- Carries the front bush of a locking shaft in a tap-off box, limits its lever to a quarter turn, and covers live parts behind it against a 12 mm test finger.
- Datum: shaft axis; depths from the rear wall's inner face.
- Housing floor 66.5 mm below the axis, with two upright M6 studs 18 mm left and right, at depth 115.
- Bush: 12 mm outside, pressed in, flange 1 mm thick. The lever's underside is at depth 147.3.
- The lever carries a 4 mm stop pin at radius 22 and a sprung 4.5 mm ball at radius 38. Both point left when locked and down when free.
- Cover, seen from the door: from a guard ending 61 mm left, at depth 142 to 144, to a plate starting 91 mm right, at depth 107, with the meter's thin neutral lead lying over its edge. The plate ends 4 mm below the axis; from 132 mm right, a wall 16 mm below the axis closes it off underneath. Above are a switch cheek at 44 mm and, from 39 to 84 mm right, a bracket at 38.5 mm.
- The shaft is already in place; this part slides along it from the front.
- Load: 520 N along the shaft, toward the rear wall.
- 500 a year.

Bearing, stops and most of the cover lie in one plane, so one folded shelf serves for the three. It is 3 mm S235, laser-cut, bent three times and zinc plated. The bush's hole is cut small and reamed to 12H7 after plating, since a laser does not hold a press fit.

The shelf is 148 mm wide and ends 2 mm short of the guard and the plate, and 7 mm below the switch cheek. No 12 mm finger passes straight in through these gaps. At a slant one would pass a plain right edge, since the plate there lies 143 - 107 = 36 mm behind the shelf. Below the plate 66.5 - 4 = 62.5 mm down to the floor would be open too, and a finger would pass straight in beside the shelf. So the right edge has a lip bent rearward to depth 118, which leaves 11 mm, enough for the lead and too little for the finger. From 1 to 60 mm below the axis the lip runs on to depth 108 and turns right there, as a tongue that ends 131 mm right of the axis. The tongue laps the plate by 3 mm, 1 mm in front of it, and leaves 6.5 mm at the floor. The plate therefore goes in before the bracket and comes out after it. Where the lip's bend meets the leg's, the corner is cut away so that neither tears; this hole is 6.5 mm high as well. Other slants, also round the tongue's right end, are still to be tested. Its front face is at depth 146, which leaves the bush flange 0.3 mm of play under the lever.

A curved slot at radius 22 stops the pin after exactly 90 degrees. Two 3.2 mm holes at radius 38 catch the ball at either end.

The leg on the floor has open slots, 7 mm wide. Closed holes could not pass over upright studs while the bush slides along the shaft. The slots' closed ends also rest on the studs and pass the shaft's load into them. At the slots the leg is 134 mm wide: 520 x 65 / (134 x 3² / 6) = 168 N/mm² on average, below the steel's 235.

CAD program (FreeCAD, mm):

```python
"""Interlock bracket.

The shaft's axis is x = y = 0, with y up. z runs toward the door from the shelf's front face, which is at depth 146.
"""

from math import cos, radians, sin

import FreeCAD as App
import Part
from FreeCAD import Vector

DOOR_H = 406
SHEET = 1.5
BOX_H = DOOR_H - 8
SIDE = BOX_H / 2 - SHEET
STEEL = 3
HEAVY = 4
STUD_HOLE = 7
STUD_SPAN = 36
LOCK_Y = -131
LOCK_D = 10
SHELF_X = (-59, 89)
SHELF_Z = 146
STOP_R = 22
DETENT_R = 38
CROSS_PIN = 4
LOCK_TURN = 90
LOCK_STUD_Z = 115
DETENT_HOLE = 3.2
LIP_Z = 118
TONGUE_X = 131
TONGUE_Y = (-60, -1)
TONGUE_Z = 108


def span(size, middle=0):
    return middle - size / 2, middle + size / 2


def holes(d, places=((0, 0),), z=(-300, 300)):
    return [Part.makeCylinder(d / 2, z[1] - z[0], Vector(x, y, z[0])) for x, y in places]


def stop_slot(r, start, turn, pin):
    """A curved slot whose ends stop a pin after so many degrees."""
    play = 0.3 / r
    a = radians(start) + play
    b = radians(start + turn) - play
    half = (pin + 0.6) / 2

    def at(radius, angle, along=0):
        return Vector(radius * cos(angle) - along * sin(angle),
                      radius * sin(angle) + along * cos(angle), -HEAVY)

    slot = Part.Wire([
        Part.Arc(at(r + half, a), at(r + half, (a + b) / 2), at(r + half, b)).toShape(),
        Part.Arc(at(r + half, b), at(r, b, half), at(r - half, b)).toShape(),
        Part.Arc(at(r - half, b), at(r - half, (a + b) / 2), at(r - half, a)).toShape(),
        Part.Arc(at(r - half, a), at(r, a, -half), at(r + half, a)).toShape(),
    ])
    return Part.Face(slot).extrude(Vector(0, 0, 2 * HEAVY))


def stud_slot(x, z, length, d, y, depth):
    """A slot along z through the leg on the floor, with its length between the end centres."""
    r = d / 2
    low, high = span(length, z)
    slot = Part.Wire([
        Part.LineSegment(Vector(x + r, y, low), Vector(x + r, y, high)).toShape(),
        Part.Arc(Vector(x + r, y, high), Vector(x, y, high + r), Vector(x - r, y, high)).toShape(),
        Part.LineSegment(Vector(x - r, y, high), Vector(x - r, y, low)).toShape(),
        Part.Arc(Vector(x - r, y, low), Vector(x, y, low - r), Vector(x + r, y, low)).toShape(),
    ])
    return Part.Face(slot).extrude(Vector(0, depth, 0))


wall, stud = -SIDE - LOCK_Y, LOCK_STUD_Z - SHELF_Z

# folded strip, with an inside radius of one thickness
bend_y, bend_z = wall + 2 * STEEL, -2 * STEEL


def p(y, z):
    return Vector(SHELF_X[0], y, z)


def bend(r):
    return Part.Arc(p(bend_y - r, bend_z),
                    p(bend_y - r * cos(radians(45)), bend_z + r * sin(radians(45))),
                    p(bend_y, bend_z + r)).toShape()


profile = Part.Wire([
    Part.LineSegment(p(wall, stud - 14), p(wall, bend_z)).toShape(),
    bend(2 * STEEL),
    Part.LineSegment(p(bend_y, 0), p(37, 0)).toShape(),
    Part.LineSegment(p(37, 0), p(37, -STEEL)).toShape(),
    Part.LineSegment(p(37, -STEEL), p(bend_y, -STEEL)).toShape(),
    bend(STEEL),
    Part.LineSegment(p(wall + STEEL, bend_z), p(wall + STEEL, stud - 14)).toShape(),
    Part.LineSegment(p(wall + STEEL, stud - 14), p(wall, stud - 14)).toShape(),
])
bracket = Part.Face(profile).extrude(Vector(SHELF_X[1] - SHELF_X[0], 0, 0))

# lip on the right edge, and the tongue it turns into below the plate, with the same inside radius
lip_x, tongue_x = SHELF_X[1] - 2 * STEEL, SHELF_X[1] + STEEL  # centres of their bends
tongue = TONGUE_Z - SHELF_Z
tongue_z = tongue + 2 * STEEL


def q(x, z):
    return Vector(x, TONGUE_Y[0], z)


def lip_bend(x, z, r):
    """A quarter bend about x, z; a negative r puts it on the opposite side."""
    return Part.Arc(q(x + r, z),
                    q(x + r * cos(radians(45)), z + r * sin(radians(45))),
                    q(x, z + r)).toShape()


lip_profile = Part.Wire([
    Part.LineSegment(q(lip_x, -STEEL), q(lip_x, 0)).toShape(),
    lip_bend(lip_x, bend_z, 2 * STEEL),
    Part.LineSegment(q(SHELF_X[1], bend_z), q(SHELF_X[1], tongue_z)).toShape(),
    lip_bend(tongue_x, tongue_z, -STEEL),
    Part.LineSegment(q(tongue_x, tongue + STEEL), q(TONGUE_X, tongue + STEEL)).toShape(),
    Part.LineSegment(q(TONGUE_X, tongue + STEEL), q(TONGUE_X, tongue)).toShape(),
    Part.LineSegment(q(TONGUE_X, tongue), q(tongue_x, tongue)).toShape(),
    lip_bend(tongue_x, tongue_z, -2 * STEEL),
    Part.LineSegment(q(SHELF_X[1] - STEEL, tongue_z), q(SHELF_X[1] - STEEL, bend_z)).toShape(),
    lip_bend(lip_x, bend_z, STEEL),
])
lip = Part.Face(lip_profile).extrude(Vector(0, 37 - TONGUE_Y[0], 0))
# above the tongue the lip stops short, to let the neutral lead through
lip = lip.cut(Part.makeBox(60, 50, 30, Vector(lip_x, TONGUE_Y[1], LIP_Z - SHELF_Z - 30)))

cuts = holes(LOCK_D + 2)
cuts += holes(DETENT_HOLE, [(-DETENT_R, 0), (0, -DETENT_R)])  # detents
cuts.append(stop_slot(STOP_R, 180, LOCK_TURN, CROSS_PIN))
cuts += [stud_slot(x, stud - 10, 20, STUD_HOLE, wall - 1, STEEL + 2) for x in span(STUD_SPAN)]
# room for the lip's bend, and relief where it meets the leg's
cuts.append(Part.makeBox(2 * STEEL + 1, 37 - wall + 2, 2 * STEEL + 2, Vector(lip_x, wall - 1, bend_z - 1)))

result = bracket.cut(cuts).fuse(lip).removeSplitter()
Part.show(result)
```
